Shelf half way up a robot's body. Datum: the body's middle, x left, y to the rear, in mm.

- Posts below at (±160, −160) and (±176, 160), above at (±130, −195) and (±146, 160), all M6.
- A 3 kg computer at (−76, 30): M4 on 170 × 200, screwed from below.
- Two 60 mm fans at (−89, −132) and (−23, −132), blowing up through the shelf: M4 on a 50 square.
- An air duct over both: M4 at x = −111 and −1, y = −171 and 199.5.
- A circuit board at (68, 0) on four posts, 60 × 90 apart.
- A switch bracket hangs below: M4 at (95, 183) and (143, 180).
- Cable bundles pass at (72, −125) and (66, 150), each in a 50 mm bushing.
- The mast fills x > 110 for y = ±135.
- Covers leave x = ±220 and y = −265 to 212.
- 200 a year.

The shelf holds up a computer, passes air and cables, and ties two sets of posts together. A flat laser-cut plate does all that without a fold: 5052 aluminium, 3.04 mm thick, 372 × 424 mm.

A notch from x = 106, 276 mm wide, clears the mast by 3 mm at each side. Under the computer a 130 × 160 mm window takes out metal that carries nothing and leaves its four screws in solid plate.

Each fan has a 56 mm hole, with 5.4 mm holes for clinch nuts at its corners, so that its screws go in from above. The board's standoffs are pressed into 4.2 mm holes.

The computer's 30 N between posts some 320 mm apart bends the plate by 2,400 N mm. The narrowest line under the computer runs across the window to the mast's notch, and 292 − 130 = 162 mm of width is left. The stress there is 9.6 MPa, so it stays under 10 MPa.

The part in CadQuery (millimetres):

```python
"""Middle shelf."""

import math
import cadquery as cq

STRIP_LOW = 262
SEAM = 628
REAR = [(239, STRIP_LOW), (213, SEAM), (200, 830)]
BOW_REACH = 300
END_BOW = 28
CONTROLS_AT = (122, 395)
CONTROLS_SINK = 12
CONTROLS_PITCH = 48
MAST_IN = 110
MAST_HALF = 135
SHELF = 3.04
CLEAR = {3: 3.4, 4: 4.5, 5: 5.5, 6: 6.6, 8: 9}
CLINCH_HOLE = 5.4
STANDOFF_HOLE = 4.2
MID_Z = 439.48
POST_AT = [((150, -128), (200, 122)), ((160, -160), (176, 160)), ((130, -195), (146, 160))]  # front and rear post of three levels: the second stands below this shelf, the third on it
MIDDLE_SHELF = ((-186, 186), (-215, 209))
STRAP_FOOT = 28
RISERS = {"front": (72, -125), "rear": (66, 150)}
RISER_HOLE = 50
IMAGE_PC_AT = (-76, 30)
IMAGE_PC_BOLTS = (170, 200)
DUCT_X = -56
DUCT_Y = (-183, 211.5)
DUCT_HOLE = 12
DUCT_BOLTS = 110
FAN = 60
FAN_BOLTS = 50
BODY_FAN_Y = -132
BODY_FAN_PITCH = 66
BODY_FANS = [(DUCT_X + way * BODY_FAN_PITCH / 2, BODY_FAN_Y) for way in (-1, 1)]
CONTROL_BOARD, CONTROL_BOARD_AT = (100, 70), (68, 0)  # it lies lengthwise, beside the duct
BOARD_MARGIN = 5


def on_arc(points, v):
    """The first coordinate of the arc through three points, where its second one is v."""
    arc = cq.Edge.makeThreePointArc(*[cq.Vector(*p) for p in points])
    centre = arc.arcCenter()
    return centre.x + math.copysign(math.sqrt(arc.radius() ** 2 - (v - centre.y) ** 2), points[1][0] - centre.x)


def bow(size, u):
    return size * (u / BOW_REACH) ** 2


def rear_point(x, z):
    return cq.Vector(x, on_arc(REAR, z) - bow(END_BOW, x), z)


def on_rear(x, z):
    """The place on the rear wall, with z along its outward normal and x along the wall."""
    along = rear_point(x + 1, z) - rear_point(x - 1, z)
    rise = rear_point(x, z + 1) - rear_point(x, z - 1)
    return cq.Plane(rear_point(x, z), along, rise.cross(along))


def footing(place, level, inset):
    """The place on a level where a bracket stands that lies against the wall behind place; x points at the wall."""
    out = place.zDir
    level_out = cq.Vector(out.x, out.y, 0).normalized()
    point = place.origin - out * inset
    point += level_out * ((point.z - level) * math.tan(math.asin(out.z)))
    return cq.Plane((point.x, point.y, level), level_out, (0, 0, 1))


def corners(centre, pattern):
    return [(centre[0] + i * pattern[0] / 2, centre[1] + j * pattern[1] / 2) for i in (-1, 1) for j in (-1, 1)]


def board_holes(size, centre=(0, 0)):
    return corners(centre, (size[0] - 2 * BOARD_MARGIN, size[1] - 2 * BOARD_MARGIN))


SIDES = (1, -1)
POSTS = [[(side * x, y) for side in SIDES for x, y in level] for level in POST_AT]
CONTROLS_WALL = on_rear(*CONTROLS_AT)
SWITCH_BRACKET = footing(CONTROLS_WALL, MID_Z, CONTROLS_SINK)
CONTROL_FEET = [(-STRAP_FOOT, way * CONTROLS_PITCH / 2) for way in (-1, 1)]
CONTROL_HOLES = [SWITCH_BRACKET.toWorldCoords((x, y, 0)).toTuple()[:2] for x, y in CONTROL_FEET]
DUCT_LONG = DUCT_Y[1] - DUCT_Y[0]
DUCT_HOLES = corners((DUCT_X, sum(DUCT_Y) / 2), (DUCT_BOLTS, DUCT_LONG - 2 * DUCT_HOLE))


def window(centre, size, radius):
    return cq.Workplane("XY").moveTo(*centre).rect(*size).extrude(SHELF).edges("|Z").fillet(radius)


def span(x, y, radius):
    return window(((x[0] + x[1]) / 2, (y[0] + y[1]) / 2), (x[1] - x[0], y[1] - y[0]), radius)


def fan_holes(centres):
    return [p for centre in centres for p in corners(centre, (FAN_BOLTS, FAN_BOLTS))]


def mast_notch():
    return span((MAST_IN - 4, 400), (-MAST_HALF - 3, MAST_HALF + 3), 12)


def holes(places, d):
    return cq.Workplane("XY").pushPoints(places).circle(d / 2).extrude(SHELF)


result = (
    span(*MIDDLE_SHELF, 15)
    .cut(mast_notch())
    .cut(window(IMAGE_PC_AT, (IMAGE_PC_BOLTS[0] - 40, IMAGE_PC_BOLTS[1] - 40), 15))
    .cut(holes(BODY_FANS, FAN - 4))
    .cut(holes(fan_holes(BODY_FANS), CLINCH_HOLE))
    .cut(holes(list(RISERS.values()), RISER_HOLE))
    .cut(holes(POSTS[1] + POSTS[2], CLEAR[6]))
    .cut(holes(corners(IMAGE_PC_AT, IMAGE_PC_BOLTS) + CONTROL_HOLES + DUCT_HOLES, CLEAR[4]))
    .cut(holes(board_holes(CONTROL_BOARD[::-1], CONTROL_BOARD_AT), STANDOFF_HOLE))
)
```
